One end of a sheet-steel electrical cabinet, 660 deep and 750 high, has to be closed and carry three devices. The cabinet's front, top and floor are one folded sheet with outside bends of 6; at the rear, a flat door frame ends square. From the lower front corner, an air outlet with a 270 × 210 body sits at 330 across and 530 up, held at ±150, ±120. A battery isolator 70 across sits at 250, 200, held by two screws at 46, −46 and −46, 46 from its middle; an aerial sits at 560, 300, with its lead behind it and screws 25 above and below. All screws are M6 with nuts inside. A melt shop's dust must stay out. Ten cabinets a year.

The wall is a flat blank of 3 mm S235, laser-cut with every opening in one pass and welded over the end of the folded sheet. A continuous weld keeps dust out without a gasket.

Its outline follows the cabinet: two front corners rounded 6 to match the bends, and two square ones at the door frame. So the edge is flush all round and gives the weld an even seam.

Openings are 2 larger than the bodies, giving the outlet 272 × 212 and the isolator 72, which leaves 1 at each side and stays hidden under the devices' flanges. The aerial's lead needs only a hole of 16. Screw holes are 6.6 and plain, since 3 mm would hold just three turns of an M6 thread and the nuts are there anyway.

CAD program (build123d, mm):

```python
"""Far wall."""

from build123d import *

SIDES = (-1, 1)
CAB_DEPTH = 660
CAB_H = 750
CAB_T = 3
FAN_BODY = (270, 210)
OUTLET_AT = (330, 530)
FAN_SCREWS = [(a * 150, b * 120) for a in SIDES for b in SIDES]
ISOLATOR_AT, ISOLATOR_D, ISOLATOR_SCREWS = (250, 200), 70, [(s * 46, s * 46) for s in SIDES]
AERIAL_AT, AERIAL_SCREWS = (560, 300), [(0, s * 25) for s in SIDES]
BACK_ENTRY_D = 16  # hole for a lead, under the device that it feeds
METRIC = {6: (10, 4, 1, 6.6), 8: (13, 5.3, 1.25, 9), 10: (16, 6.4, 1.5, 11), 12: (18, 7.5, 1.75, 13.5), 16: (24, 10, 2, 17.5), 20: (30, 12.5, 2.5, 22), 24: (36, 15, 3, 25), 30: (46, 18.7, 3.5, 33)}
CLEAR = {d: row[3] for d, row in METRIC.items()}


def about(centre, points):
    return [(centre[0] + x, centre[1] + y) for x, y in points]


def span(x0, x1, y0, y1, mode=Mode.ADD):
    """A rectangle between its four edges, in the open sketch."""
    with Locations(((x0 + x1) / 2, (y0 + y1) / 2)):
        Rectangle(x1 - x0, y1 - y0, mode=mode)


def holes(d, points):
    """Round holes in the open sketch; a tapped one has its thread's diameter."""
    with Locations(*points):
        Circle(d / 2, mode=Mode.SUBTRACT)


def end_wall(vent_at):
    """The outline of an end wall with its vent, in the open sketch."""
    with Locations((CAB_DEPTH / 2, CAB_H / 2)):
        RectangleRounded(CAB_DEPTH, CAB_H, 2 * CAB_T)
    span(CAB_DEPTH / 2, CAB_DEPTH, 0, CAB_H)
    with Locations(vent_at):
        RectangleRounded(FAN_BODY[0] + 2, FAN_BODY[1] + 2, 3, mode=Mode.SUBTRACT)
    holes(CLEAR[6], about(vent_at, FAN_SCREWS))


FAR_SCREWS = about(ISOLATOR_AT, [(-x, y) for x, y in ISOLATOR_SCREWS]) + about(AERIAL_AT, AERIAL_SCREWS)

with BuildPart() as wall:
    with BuildSketch():
        end_wall(OUTLET_AT)
        holes(ISOLATOR_D + 2, [ISOLATOR_AT])
        holes(BACK_ENTRY_D, [AERIAL_AT])
        holes(CLEAR[6], FAR_SCREWS)
    extrude(amount=CAB_T)

result = wall.part
```
